- Place: the gear chamber behind a welding robot's elbow, in oil.
- Job: the intermediate shaft between the roll motor's gear and the large wheel that rolls the forearm.
- Positions run along the shaft from the outer face of the front bearing.
- Bearings: two 608, bore 8 mm and 7 mm wide, at 0 to 7 and 33 to 40 mm. Both are pressed on before the shaft goes in.
- Large wheel: module 1, 156 teeth, profile shift −0.3, at 85 mm centres; rim from 9 to 21 mm
- Driving wheel: steel, bore 10 mm, about 57 mm across; teeth from 23 to 31 mm, hub to 33 mm
- The large wheel takes 95 Nm at peak, so this shaft carries 8.5 Nm, reversing.
- 1,200 a year

At 85 mm centres the pinion gets 14 teeth. I shift them by +0.3 against undercut, and the root circle comes to 12.1 mm. That is too slim for a bored pinion, so I cut the teeth on the shaft itself.

Tooth force at peak is 8.5 / 0.007 = 1.2 kN. Between bearings 33 mm apart that bends the root section to about 56 MPa, so strength is ample and wear of the flanks decides. I take heat-treated 42CrMo4 bar, hob it, harden only the teeth by induction, and grind seats and flanks.

The teeth are 15 mm long for a 12 mm rim. An 11 mm shoulder, below the tooth roots, locates the front bearing and lets the hob run out.

The driving wheel needs no key. With 0.02 mm of interference on 10 mm it holds about 30 Nm, over three times the peak. Its seat ends 0.5 mm inside the hub, so the rear bearing bears on the hub.

The model, in build123d:

```python
"""Roll shaft. z runs the same way as the brief's positions, but their zero, the outer face of the front bearing, lies at z = 37."""

import math
from functools import cache
from build123d import *

def polar(radius, angle, about=(0, 0)):
    return about[0] + radius * math.cos(math.radians(angle)), about[1] + radius * math.sin(math.radians(angle))


SMALL_PRESS = 0.02
LEAD_IN = 0.5
K5 = 0.006
MESH_PLAY = 0.02
MATCHED = MESH_PLAY / 2
ROLL_SHAFT_TEETH = (1, 14, 0.3, MATCHED)


def tip(gear):
    return gear[0] * (gear[1] + 2 + 2 * gear[2])


HEAD_FLOOR = 44
ROLL_SHAFT = ((37.5, (8 + K5, HEAD_FLOOR), (11, 45), (tip(ROLL_SHAFT_TEETH), 60), (10 + SMALL_PRESS, 69.5), (8 + K5, 76.5)), None)


def outline(circles, grow=0, z=0):
    """A closed line of arcs and tangents, anticlockwise round the circles, as a belt would lie."""
    circles = [(x, y, r + grow) for x, y, r in circles]
    if len(circles) == 1:
        return Wire.make_circle(circles[0][2], Plane((*circles[0][:2], z)))
    pairs = list(zip(circles, circles[1:] + circles[:1]))
    normals = [math.degrees(math.atan2(b[1] - a[1], b[0] - a[0]) - math.acos((a[2] - b[2]) / math.dist(a[:2], b[:2]))) for a, b in pairs]
    edges = []
    for k, (a, b) in enumerate(pairs):
        sweep = (normals[k] - normals[k - 1]) % 360 - (360 if a[2] < 0 else 0)
        arc = [(*polar(a[2], normals[k - 1] + sweep * share, a), z) for share in (0, 0.5, 1)]
        edges += [Edge.make_three_point_arc(*arc), Edge.make_line(arc[2], (*polar(b[2], normals[k], b), z))]
    return Wire(edges)


def spun(points, plane=Plane.XY):
    """The solid of revolution of a half section (r, z); a third number rounds that corner."""
    face = Face(Wire.make_polygon([(p[0], 0, p[1]) for p in points]))
    for r, z, radius in (p for p in points if len(p) == 3):
        face = face.fillet_2d(radius, [face.vertices().sort_by_distance((r, 0, z))[0]])
    return plane.location * Solid.revolve(face, 360, Axis.Z)


def cut(*solids):
    add(list(solids), mode=Mode.SUBTRACT)


def half_section(piece, edge=LEAD_IN):
    """The half section (r, z) of a turned piece, anticlockwise, with its square outer corners chamfered."""
    def side(steps):
        points, z = [], steps[0]
        for step in steps[1:]:
            points += [(step[0] / 2, z), ((step[2] if len(step) == 3 else step[0]) / 2, step[1])]
            z = step[1]
        return [p for k, p in enumerate(points) if k == 0 or p != points[k - 1]]
    outside = side(piece[0])
    points = outside + (side(piece[1]) if piece[1] else [(0, outside[0][1]), (0, outside[-1][1])])[::-1]
    section = []
    for before, p, after in zip(points[-1:] + points[:-1], points, points[1:] + points[:1]):
        a, b = Vector(*before) - Vector(*p), Vector(*after) - Vector(*p)
        size = min(edge, round(0.35 * min(a.length, b.length), 1))
        if p[0] > 0 and size > 0.1 and abs(a.dot(b)) < 1e-9 and b.cross(a).Z > 0:
            section += [(p[0] + size * v.X / v.length, p[1] + size * v.Y / v.length) for v in (a, b)]
        else:
            section.append(p)
    return section


def turned(piece):
    """Adds the body of a turned piece, revolved about z."""
    revolve(Face(Wire.make_polygon([(r, 0, z) for r, z in half_section(piece)])), Axis.Z)


def gap_flank(module, teeth, shift, thinning, count=3):
    """Points (radius, degrees from the middle of a tooth gap) up an involute flank, from root to tip."""
    pitch, pressure = module * teeth / 2, math.radians(20)
    base, root, top = pitch * math.cos(pressure), pitch + module * (shift - 1.25), pitch + module * (shift + 1)
    half_gap = (module * (math.pi / 2 - 2 * shift * math.tan(pressure)) + thinning) / (2 * pitch)
    low = max(base, root)
    radii = [low + (top - low) * (k / (count - 1)) ** 1.3 for k in range(count)]
    rolled = [math.acos(base / r) for r in radii]
    points = [(r, math.degrees(half_gap + math.tan(a) - a - math.tan(pressure) + pressure)) for r, a in zip(radii, rolled)]
    return [(root, points[0][1])] + points if root < base - 0.01 else points


def cut_teeth(gear, z0, z1):
    """Gives the blank involute spur teeth between two levels; a tooth is centred on +x."""
    flank, step, edges = gap_flank(*gear), 360 / gear[1], []
    for k in range(gear[1]):
        rising, falling = ([(*polar(r, k * step + side * (step / 2 - angle)), z0) for r, angle in flank] for side in (-1, 1))
        edges += [Edge.make_line(*rising[:2])] if len(flank) > 3 else []
        edges += [Edge.make_three_point_arc(*rising[-3:]), Edge.make_line(rising[-1], falling[-1]), Edge.make_three_point_arc(*falling[:-4:-1])]
        edges += [Edge.make_line(falling[1], falling[0])] if len(flank) > 3 else []
        edges += [Edge.make_line(falling[0], (*polar(flank[0][0], (k + 0.5) * step + flank[0][1]), z0))]
    rim = flank[0][0] - 0.2
    cut(spun([(rim, z0), (tip(gear), z0), (tip(gear), z1), (rim, z1)]))
    add(Solid.extrude(Face(Wire(edges), [outline([(0, 0, rim)], 0, z0)]), (0, 0, z1 - z0)))


@cache
def make_gear(piece, teeth, z0, z1):
    """A turned blank with teeth between two levels."""
    with BuildPart() as gear:
        turned(piece)
        cut_teeth(teeth, z0, z1)
    return gear.part


def toothed(piece, teeth):
    """From where to where a blank has its tip diameter."""
    levels = [piece[0][0]] + [step[1] for step in piece[0][1:]]
    return next(levels[k:k + 2] for k, step in enumerate(piece[0][1:]) if step[0] == tip(teeth))


result = make_gear(ROLL_SHAFT, ROLL_SHAFT_TEETH, *toothed(ROLL_SHAFT, ROLL_SHAFT_TEETH))
```
